The fixed outer gear of a planetary joint sits between two aluminium housings and centres one on the other. With the motor housing's front face as zero, that housing has an 82 mm bore, 6 mm deep, six M3 threads on R44 and a 3 mm dowel on the same circle, midway between two of them; both housings are 95 mm across. The front housing has an 82 mm bore, 1.8 mm deep, and the same screws pass through it. Three planets of 48 teeth, module 0.7, 20°, shift -0.3, orbit at R21, with their teeth from -5 to +3. At peak the ring holds 56 N m in either direction, in grease, and 12 rings are needed a year.

The planets call for 108 internal teeth. They run from -5.5 to +3.5, half a millimetre past the planets at each end.

The teeth lie in a thin ring: 2.5 mm of steel is left between their roots and the pilots. Hardening such a ring after cutting would warp it. I start from heat-treated 42CrMo4 tube, turn it, and shape the teeth with a module 0.7 cutter; they are open at both ends for the tool. A broach of this size would not pay for 12 rings a year.

A 2 mm flange is clamped between the housings. On each side of it a pilot of 81.94 mm enters the 82 mm bore, so that one turned piece lines up both housings. Six screws press the flange. The dowel alone would carry 56 / 0.044 = 1.3 kN, or 180 MPa in shear, which a hardened pin bears. Five curved slots lighten the flange; the sixth place belongs to the dowel.

CAD program (FreeCAD, mm):

```python
"""Ring gear. The motor housing's front face lies at z = 50.5."""

import math
import FreeCAD as App
import Part
from FreeCAD import Vector

GEAR_PLAY = 0.06  # in the large turned pilots that centre rotor and gears
CORE_PLAY = 0.1  # off the flange's outside diameter
DOWEL_SLIP = 3.1
LEAD = 0.4  # lead-in chamfer
CLEAR = {2: 2.4, 2.5: 2.9, 3: 3.4, 4: 4.5, 5: 5.5}  # ISO 273 medium
CORE_D = 95
FRONT_SCREW_R = 44
HOUSING_END = 50.5
MODULE = 0.7
RING_TEETH = 108
SHIFT = 0.3
BACKLASH = 0.04
RING_TIP, RING_ROOT = 37, MODULE * (RING_TEETH / 2 + 1.25 - SHIFT)
GEAR_Z, GEAR_END = 45, 54
RING_PILOT_D, RING_FLANGE = 82, 2


def polar(r, angle, z=0):
    return Vector(r * math.cos(math.radians(angle)), r * math.sin(math.radians(angle)), z)


def circle_of(r, count, first=0):
    return [polar(r, first + 360 / count * k) for k in range(count)]


def arc(a, b, c):
    return Part.Arc(a, b, c).toShape()


def holes(z, points, d, depth):
    return [Part.makeCylinder(d / 2, depth, p + Vector(0, 0, z - depth)) for p in points]


def arc_slots(z, depth, r, width, span, angles):
    """Curved slots that lighten a rim between its screws."""
    slots = []
    inner, outer = r - width / 2, r + width / 2
    for angle in angles:
        start, end = angle - span / 2, angle + span / 2
        edges = [
            arc(polar(outer, start, z), polar(outer, angle, z), polar(outer, end, z)),
            arc(polar(outer, end, z), polar(r, end, z) + polar(width / 2, end + 90), polar(inner, end, z)),
            arc(polar(inner, end, z), polar(inner, angle, z), polar(inner, start, z)),
            arc(polar(inner, start, z), polar(r, start, z) + polar(width / 2, start - 90), polar(outer, start, z)),
        ]
        slots.append(Part.Face(Part.Wire(edges)).extrude(Vector(0, 0, -depth)))
    return slots


def tooth_flanks(z, teeth, shift, inner, outer, thicker):
    """Three points on each flank of every involute tooth, 20 degrees; the first tooth points along +x."""
    pitch_r, pressure = MODULE * teeth / 2, math.radians(20)
    base_r = pitch_r * math.cos(pressure)
    half = (MODULE * (math.pi / 2 + 2 * shift * math.tan(pressure)) + thicker) / (2 * pitch_r) + math.tan(pressure) - pressure
    flank = []
    for r in (inner, 0.6 * inner + 0.4 * outer, outer):
        roll = math.acos(base_r / r)
        flank.append((r, math.degrees(half - math.tan(roll) + roll)))
    return [[polar(r, 360 * k / teeth + way * angle, z) for way in (-1, 1) for r, angle in flank[::-way]] for k in range(teeth)]


def gear(z, teeth, shift, inner, outer, thicker):
    edges = []
    flanks = tooth_flanks(z, teeth, shift, inner, outer, thicker)
    for points, following in zip(flanks, flanks[1:] + flanks[:1]):
        edges += [
            arc(*points[:3]),
            Part.makeLine(points[2], points[3]),
            arc(*points[3:]),
            Part.makeLine(points[5], following[0]),
        ]
    return Part.Face(Part.Wire(edges))


CORE_FIT_R = (CORE_D - CORE_PLAY) / 2
FRONT_SCREWS = circle_of(FRONT_SCREW_R, 6, 30)
RING_DOWEL = [Vector(FRONT_SCREW_R, 0, 0)]
RIM_SLOTS = (FRONT_SCREW_R + 0.4, 4.2, 42, range(60, 360, 60))
RING_FACE = HOUSING_END + RING_FLANGE
RING_FIT_R = (RING_PILOT_D - GEAR_PLAY) / 2
RING = [
    (RING_TIP - 0.1, GEAR_Z),
    (RING_FIT_R - LEAD, GEAR_Z),
    (RING_FIT_R, GEAR_Z + LEAD),
    (RING_FIT_R, HOUSING_END),
    (CORE_FIT_R, HOUSING_END),
    (CORE_FIT_R, RING_FACE),
    (RING_FIT_R, RING_FACE),
    (RING_FIT_R, GEAR_END - LEAD),
    (RING_FIT_R - LEAD, GEAR_END),
    (RING_TIP - 0.1, GEAR_END),
]

section = Part.Face(Part.makePolygon([Vector(r, 0, z) for r, z in RING + RING[:1]]))
ring = section.revolve(Vector(0, 0, 0), Vector(0, 0, 1), 360)
teeth = gear(GEAR_END, RING_TEETH, -SHIFT, RING_TIP, RING_ROOT, BACKLASH)
ring = ring.cut(teeth.extrude(Vector(0, 0, GEAR_Z - GEAR_END)))
ring = ring.cut(
    holes(RING_FACE, FRONT_SCREWS, CLEAR[3], RING_FLANGE)
    + holes(RING_FACE, RING_DOWEL, DOWEL_SLIP, RING_FLANGE)
    + arc_slots(RING_FACE, RING_FLANGE, *RIM_SLOTS)
)

result = ring
Part.show(result)
```
